Base of a SCARA's outer arm; it carries all drives beyond the elbow. Datum: elbow axis x=0, underside z=0, mm.
- Elbow gear, below: spigot 80, face z=2, twelve M3 on 74. Motor, above: face z=12, pilot 30, two M4 on 46, sealed.
- Spline nut, x=175: body 48 down to z=−29; flange 64 seated at z=2, six M4 on 56.
- Idler, x=110.3: 34 foot at z=7, M4 from below at y=±12, adjustable ±2 in x.
- Drive plates, M4 at y=±39.5: x=41, 61 at z=46; x=90, 110, 142, 172 at z=64.
- Cable bracket, M4: x=7, 19, y=±42, z=46.
- Stop bolts M8: radius 52, ±18°.
- Hood: 104 wide, x=−52 to 226, wall 2.5, resting at z=36.

Loads: 83 N up along the quill, taken by the posts at x=142 and 172; up to 380 N between these and the spline nut when the lift meets the buffer at the top of its stroke; 28 N m about the elbow. 300 yearly.

So many seats at different heights call for a casting; at 300 a year that means a sand mould and A356. The shape is a tub with a 6 mm floor and walls of 6 to 7 mm. The press of 83 N at 175 mm gives 14.5 N m at the elbow and about 3 MPa in this section, so the walls follow what casts well.

A cone grows 33 mm below the floor and holds the spline nut's body over its whole length. Its bore, the gear's seat and the motor's pilot are cut in one set-up, which keeps quill and elbow parallel.

Posts rise from the floor to 46 and 64 mm, joined in pairs and tied into the side walls against belt pull. Their tops are faced and tapped together. The idler's two screws pass through slots, for tensioning. A round pad thickens the floor to 12 mm at the elbow, with arms out to the stop bolts. Round the rim, a 4 mm lip locates the hood with 0.3 mm of play.

CAD program (FreeCAD, mm):

```python
"""Chassis."""

import math
import FreeCAD as App
import Part
from FreeCAD import Vector

OUTER_L = 175
PITCH = {2.5: 0.45, 3: 0.5, 4: 0.7, 5: 0.8, 6: 1, 8: 1.25, 10: 1.5}
CLEAR = {2.5: 2.9, 3: 3.4, 4: 4.5, 5: 5.5, 6: 6.6, 8: 9}
LEAD_IN = 0.5
DRAFT = 1.2  # sand castings
GEAR_2 = dict(d=80, ring_circle=74, spline=60, out_circle=54, flex=43.5, ring=17, long=26.5, seal=66, out_seal=46)
RING_SCREWS = 12
MOTOR_2 = dict(side=40, flange=5, pilot=30, circle=46, screws=2, shaft=8, out=25, long=70, key=3, thread=3, thread_depth=9)
SEAL_W, SEAL_DEPTH, MOTOR_THREAD = 1.4, 0.8, 6.2  # a groove squeezes its 1 mm O-ring by a fifth; blind threads keep the grease in
STOP_2_R = 52
STOP_2_ANGLE = 18
BAND_H = 36
BAND_LEDGE = 2
PLAN = [(-52, 52, 50), (191, 52, 75), (232, 0, 22)]  # half of the hood's plan: corners, with their radii
HOOD_WALL = 2.5
HOOD_PLAY = 0.3
GATE_X, GATE_W, GATE_RELIEF_D, GATE_RELIEF = 80, 6, 12, 0.8  # the hood's gate under its rim, and the chassis' pocket for the scar
CHIN = [(42, 0), (32, -15), (29, -33)]  # the cone under the arm, round the quill
FLOOR_T, CHASSIS_WALL, LIP_H, PAD_H, IDLER_PAD, CHASSIS_GEAR, SPLINE_SEAT = 6, 6.5, 4, 12, 7, 2, 2
POST_Y, POST_W, LOW_POST, HIGH_POST = 39.5, 11, 46, 64
NUT_POSTS = (142, 172)
MOTOR_PLATE_SCREWS = 10
BRACKET_POSTS = [(x, y) for y in (-42, 42) for x in (7, 19)]
BELT_PITCH = 3
LIFT_BELT, ROLL_BELT_1, ROLL_BELT_2 = (24, 36, 80, 48.5), (16, 48, 73, 30.5), (20, 60, 85, 19.5)
IDLER_FOOT = 34
IDLER_SCREWS = 12
NUT_RING = 48
NUT_FLANGE = 64
NUT_CIRCLE = 56
UP = Vector(0, 0, 1)
DOWN = Vector(0, 0, -1)


def pitch_radius(teeth):
    return teeth * BELT_PITCH / (2 * math.pi)


def belt_span(belt):
    """Distance between the pulleys, and the slant of the straight runs."""
    small, large, span = pitch_radius(belt[0]), pitch_radius(belt[1]), 60
    for _ in range(20):
        slant = math.asin((large - small) / span)
        span = (belt[2] * BELT_PITCH - large * (math.pi + 2 * slant) - small * (math.pi - 2 * slant)) / (2 * math.cos(slant))
    return span, slant


IDLER_X = OUTER_L - belt_span(ROLL_BELT_2)[0]
ROLL_MOTOR_X = IDLER_X - belt_span(ROLL_BELT_1)[0]
LIFT_MOTOR_X = OUTER_L - belt_span(LIFT_BELT)[0]


def polar(r, angle):
    return r * math.cos(math.radians(angle)), r * math.sin(math.radians(angle))


def ring(circle, count, start=0):
    return [polar(circle / 2, start + k * 360 / count) for k in range(count)]


def at_z(points, z):
    return [(x, y, z) for x, y in points]


def both(size, middle=0):
    return middle - size / 2, middle + size / 2


def hole(d, depth, points, way):
    return [Part.makeCylinder(d / 2, depth, Vector(*p), way) for p in points]


def countersink(d, mouth, points, way):
    return [Part.makeCone(mouth / 2, d / 2, (mouth - d) / 2, Vector(*p), way) for p in points]


def seat(d, depth, points, way):
    """An H7 bore with its lead-in."""
    return hole(d, depth, points, way) + countersink(d, d + 2 * LEAD_IN, points, way)


def tapped(m, depth, points, way):
    """A blind thread, drilled three pitches deeper."""
    return hole(m, depth, points, way) + hole(round(m - PITCH[m], 1), depth + 3 * PITCH[m], points, way)


def oblong(x, y, inset=0):
    x0, x1, y0, y1 = x[0] + inset, x[1] - inset, y[0] + inset, y[1] - inset
    return Part.makePolygon([Vector(x0, y0, 0), Vector(x1, y0, 0), Vector(x1, y1, 0), Vector(x0, y1, 0), Vector(x0, y0, 0)])


def slot(a, b, width):
    a, b = Vector(*a), Vector(*b)
    end = (b - a).normalize() * (width / 2)
    side = Vector(-end.y, end.x, 0)
    return Part.Wire([
        Part.LineSegment(a - side, b - side).toShape(),
        Part.Arc(b - side, b + end, b + side).toShape(),
        Part.LineSegment(b + side, a + side).toShape(),
        Part.Arc(a + side, a - end, a - side).toShape(),
    ])


def along_z(wire, z):
    return Part.Face(wire.translated(Vector(0, 0, z[0]))).extrude(Vector(0, 0, z[1] - z[0]))


def turned(profile, at=(0, 0)):
    """Revolves (radius, z) points about an upright axis."""
    wire = Part.makePolygon([Vector(r, 0, z) for r, z in [*profile, profile[0]]])
    return Part.Face(wire).revolve(Vector(0, 0, 0), UP, 360).translated(Vector(*at))


def drafted(section, z, draft=DRAFT):
    """Lofts an outline from z[0], where it is largest, to z[1]; section gives the outline for an inset."""
    inset = abs(z[1] - z[0]) * math.tan(math.radians(draft))
    wires = [section(0).translated(Vector(0, 0, z[0])), section(inset).translated(Vector(0, 0, z[1]))]
    return Part.makeLoft(wires, True, True)


def cast_boss(d, z, p):
    h = z[1] - z[0]
    return Part.makeCone(d / 2 + h * math.tan(math.radians(2)), d / 2, h, Vector(p[0], p[1], z[0]))


def motor_holes(motor):
    return ring(motor["circle"], motor["screws"], 45)


def motor_seat(motor, z):
    """The pilot's bore and the recess for its O-ring, below a face at z."""
    return hole(motor["pilot"], z, [(0, 0, z)], DOWN) + hole(motor["pilot"] + 2 * SEAL_W, SEAL_DEPTH, [(0, 0, z)], DOWN)


def outer_plan(inset):
    """The whole plan with its rounded corners, moved in by inset."""
    points = PLAN + [(x, -y, r) for x, y, r in PLAN[-2::-1]]
    arcs = []
    for k, (x, y, r) in enumerate(points):
        corner = Vector(x, y, 0)
        before, after = points[k - 1], points[(k + 1) % len(points)]
        back = (Vector(before[0], before[1], 0) - corner).normalize()
        ahead = (Vector(after[0], after[1], 0) - corner).normalize()
        half = back.getAngle(ahead) / 2
        inward = (back + ahead).normalize()
        radius = r - inset
        center = corner + inward * (r / math.sin(half))
        tip = center - inward * (radius / math.sin(half))
        run = radius / math.tan(half)
        arcs.append((tip + back * run, center - inward * radius, tip + ahead * run))
    edges = []
    for k, arc in enumerate(arcs):
        edges.append(Part.LineSegment(arcs[k - 1][2], arc[0]).toShape())
        edges.append(Part.Arc(*arc).toShape())
    return Part.Wire(edges)


ROLL_POSTS, LIFT_POSTS = [[round(x) + d for d in (-MOTOR_PLATE_SCREWS, MOTOR_PLATE_SCREWS)] for x in (ROLL_MOTOR_X, LIFT_MOTOR_X)]
POSTS = [(xs, side * POST_Y, h) for side in (-1, 1) for xs, h in ((ROLL_POSTS, LOW_POST), (LIFT_POSTS, HIGH_POST), (NUT_POSTS, HIGH_POST))]
BRACKET_FEET = [((x, ROLL_POSTS[0] - 2), y, LOW_POST) for x, y in BRACKET_POSTS[::2]]
ELBOW_STOPS = [polar(STOP_2_R, side * STOP_2_ANGLE) for side in (-1, 1)]


def chassis_body():
    """A tub with the quill's cone below, and the pads and posts of the drives inside."""
    body = drafted(lambda inset: outer_plan(inset - BAND_LEDGE), (0, BAND_H + LIP_H))
    body = body.cut(drafted(lambda inset: outer_plan(inset + CHASSIS_WALL - BAND_LEDGE), (BAND_H + LIP_H, FLOOR_T)))
    parts = [turned([(0, 1), (CHIN[0][0], 1), *CHIN, (0, CHIN[-1][1])], (OUTER_L, 0))]
    # the boss is turned to hide its seam under an elbow stop
    parts.append(cast_boss(GEAR_2["d"] + 6, (FLOOR_T - 1, PAD_H), (0, 0)).rotated(Vector(0, 0, 0), UP, STOP_2_ANGLE))
    for stop in ELBOW_STOPS:
        parts.append(drafted(lambda inset: slot((0, 0), stop, 18 - 2 * inset), (FLOOR_T - 1, PAD_H), draft=2))
    parts.append(cast_boss(IDLER_FOOT + 8, (FLOOR_T - 1, IDLER_PAD), (IDLER_X, 0)))
    plan = along_z(outer_plan(0), (0, HIGH_POST))
    for (a, b), y, h in POSTS + BRACKET_FEET:
        grow = (h - FLOOR_T) * math.tan(math.radians(DRAFT))
        parts.append(drafted(lambda inset: slot((a, y), (b, y), POST_W + 2 * grow - 2 * inset), (FLOOR_T - 1, h)))
        web = drafted(lambda inset: oblong((a - 7.5, b + 7.5), sorted((y, math.copysign(60, y))), inset), (FLOOR_T - 1, BAND_H + LIP_H))
        parts.append(web.common(plan))
    for part in parts:
        body = body.fuse(part)
    return body.removeSplitter()


def gate_relief():
    y = PLAN[0][1] - HOOD_WALL - HOOD_PLAY + GATE_RELIEF_D / 2
    return slot(*((x, y) for x in both(GATE_W, GATE_X)), GATE_RELIEF_D)


chassis = chassis_body()
rebate = along_z(outer_plan(-5), (BAND_H, BAND_H + LIP_H))
rebate = rebate.cut(along_z(outer_plan(HOOD_WALL + HOOD_PLAY), (BAND_H - 1, BAND_H + LIP_H + 1)))
chassis = chassis.cut(rebate)
chassis = chassis.cut(along_z(gate_relief(), (BAND_H - GATE_RELIEF, BAND_H)))

holes = seat(GEAR_2["d"], CHASSIS_GEAR, [(0, 0, 0)], UP)
holes += motor_seat(MOTOR_2, PAD_H)
holes += hole(3, PAD_H, at_z(ring(GEAR_2["ring_circle"], RING_SCREWS), 0), UP)
holes += tapped(4, MOTOR_THREAD, [(-y, x, PAD_H) for x, y in motor_holes(MOTOR_2)], DOWN)
holes += hole(8, PAD_H, at_z(ELBOW_STOPS, 0), UP)
holes += hole(NUT_FLANGE + 1, FLOOR_T - SPLINE_SEAT, [(OUTER_L, 0, FLOOR_T)], DOWN)
holes += seat(NUT_RING, 40, [(OUTER_L, 0, SPLINE_SEAT)], DOWN)
holes += tapped(4, 8, [(OUTER_L + x, y, SPLINE_SEAT) for x, y in ring(NUT_CIRCLE, 6)], DOWN)
for y in both(2 * IDLER_SCREWS):
    holes.append(along_z(slot((IDLER_X - 2, y), (IDLER_X + 2, y), CLEAR[4]), (0, IDLER_PAD)))
for xs, y, h in POSTS:
    holes += tapped(4, 10, [(x, y, h) for x in xs], DOWN)
holes += tapped(4, 10, at_z(BRACKET_POSTS, LOW_POST), DOWN)
for tool in holes:
    chassis = chassis.cut(tool)

result = chassis.removeSplitter()
Part.show(result)
```
